Motors travel in parcels with a loose plug at the end of their cable. Design a cover that shields that plug from knocks, hides the separate cores behind it and slides back along the cable when the user needs the latch.

Take the cover's cable end as zero. The cable is 8 mm across and wears a shrunk sleeve of 9.3 mm, which reaches 18 mm in. From there the cores fan out to the plug's back at 40 mm. The plug is 21.6 mm wide, 9.6 high and 19.6 long, so its nose ends at 59.6 mm. A latch adds 2.2 mm on one wide side, and the plug sits 0.8 mm off centre away from it.

The cover must stay put by itself in handling. It sees indoor use and fingers, no real load. 20,000 a year.

The cover has to grip a round sleeve at one end and surround a flat plug at the other, so it changes from a round neck to a nearly rectangular mouth.

I mould it in TPE, soft enough to stretch over the sleeve and to absorb knocks. The neck's bore is 8.7 mm at the end and 9.1 mm at 18 mm depth. On the 9.3 mm sleeve it holds by its own stretch, and past the sleeve it runs freely on the 8 mm cable.

The length is 60 mm, which puts the plug's nose 0.4 mm inside the rim. The mouth measures about 26.8 × 15.6 mm outside, with a 1.25 mm wall. The latch fits under it; the plug's rear corners lightly touch the wall, which gives.

The shape widens all the way to the mouth, with 0.6° of draft on the straight parts, so one long core draws out there.

The part in build123d (millimetres):

```python
"""Boot."""

import functools
import math
from build123d import *

BOOT_NECK_D, BOOT_NECK, BOOT_FLARE, BOOT_BODY = 11.2, 23, 16, 21
BOOT_W, BOOT_H, BOOT_WALL = 26.4, 15.2, 1.25
BOOT_DRAFT = 0.6
BOOT_LENGTH = BOOT_NECK + BOOT_FLARE + BOOT_BODY


def tan(degrees):
    return math.tan(math.radians(degrees))


def boot_section(z, inset):
    """Round at the neck, nearly rectangular at the mouth."""
    def ramp(s, blend=3):
        return 0 if s < -blend else s if s > blend else (s + blend) ** 2 / (4 * blend)

    flare = (ramp(z - BOOT_NECK) - ramp(z - BOOT_NECK - BOOT_FLARE)) / BOOT_FLARE
    grow = z * tan(BOOT_DRAFT) - inset * math.hypot(1, 0.5 * math.sin(math.pi * flare))
    shoulder = (BOOT_NECK + BOOT_FLARE) * tan(BOOT_DRAFT)
    a, b = (BOOT_NECK_D / 2 + flare * ((size - BOOT_NECK_D) / 2 - shoulder) + grow for size in (BOOT_W, BOOT_H))
    power, points = 2 + 4 * flare**2, []
    for k in range(40):
        c, s = math.cos(k * math.pi / 20), math.sin(k * math.pi / 20)
        reach = (abs(c) ** power + abs(s) ** power) ** (-1 / power)
        points.append((a * reach * c, b * reach * s, z))
    return Wire([Edge.make_spline(points, periodic=True, parameters=list(range(41)))])


@functools.cache
def boot_body(inset=0):
    past = 1 if inset else 0
    return Solid.make_loft([boot_section(-past + (BOOT_LENGTH + 2 * past) * k / 24, inset) for k in range(25)])


with BuildPart() as boot:
    add(boot_body())
    add(boot_body(BOOT_WALL), mode=Mode.SUBTRACT)

result = boot.part
```
